A transformer winding is to be cast in epoxy. The thin resin over it tends to crack as it cools and needs reinforcing. Datum: axis of the core limb inside the winding, at mid-height, front at -y.

- The winding's outside is an oblong of radius 163 about y -46 and y 62. It runs into a front flat, 60 wide, at y -213. Its sections end at z ±248.
- The resin's outer face is at radius 166, and in front at y -240; the body ends at z ±295.
- Connections leave through the front flat. They and the recesses round them lie within x ±29 and z ±199.
- Resin must reach the winding through this part, under vacuum, without trapped air.
- It sits in a 10 kV field and sees up to 155 °C.
- Yearly need: 1,800.

Glass is the natural reinforcement: it insulates, stands the heat and holds the resin together as it shrinks. It has to go on dry and open, because the casting resin must soak through it and drive the air out. So it is an open-weave glass mesh, wound straight on the finished winding.

One millimetre is enough to make a layer and still leaves 2 of resin outside it, so no fibres show at the surface. The mesh is 560 high. It passes the last turns by 32 at each end, where the resin changes from a thin skin to a solid mass, and stops 15 short of the body's ends.

In front a window of 58 x 400 is cut out for the connections. The resin there is 27 thick and no longer a thin skin. Elsewhere the mesh follows the winding's outline without a break.

The part in OpenSCAD (millimetres):

```openscad
// HV outer mesh. Dry, open glass mesh that keeps the resin skin from cracking; it is cut away at the winding's front flat, where the leads come out.

$fn = 360;
eps = 0.01;

// centres of the oblong winding's round ends
ARC_FRONT = -46;
ARC_REAR = 62;
LV_FOIL_H = 560;
HV_R = 166;
HV_SKIN = 3;
MESH_T = 1;
SECTION_FLAT = -213;
SECTION_FLAT_W = 60;
MESH_WINDOW = [58, 400];

// A coil's outline at radius r with a flat pad at one end, whose flanks are tangent to the barrel.
module padded(r, centre, pad_y, pad_w) {
    far = ARC_FRONT + ARC_REAR - centre;
    hull() {
        translate([0, centre]) circle(r);
        translate([0, far]) circle(r);
        polygon([[-pad_w / 2, pad_y], [pad_w / 2, pad_y], [0, centre]]);
    }
}

// The layers bulge at the front flat, where the turns cross over.
module section_outline() {
    padded(HV_R - HV_SKIN, ARC_FRONT, SECTION_FLAT, SECTION_FLAT_W);
}

// Its weave, through which the resin flows, is drawn as a plain wall
module mesh() {
    difference() {
        linear_extrude(height = LV_FOIL_H, center = true)
            difference() {
                offset(r = MESH_T) section_outline();
                section_outline();
            }
        translate([-MESH_WINDOW[0] / 2, SECTION_FLAT - MESH_T - eps, -MESH_WINDOW[1] / 2])
            cube([MESH_WINDOW[0], MESH_T + 2 * eps, MESH_WINDOW[1]]);
    }
}

mesh();
```
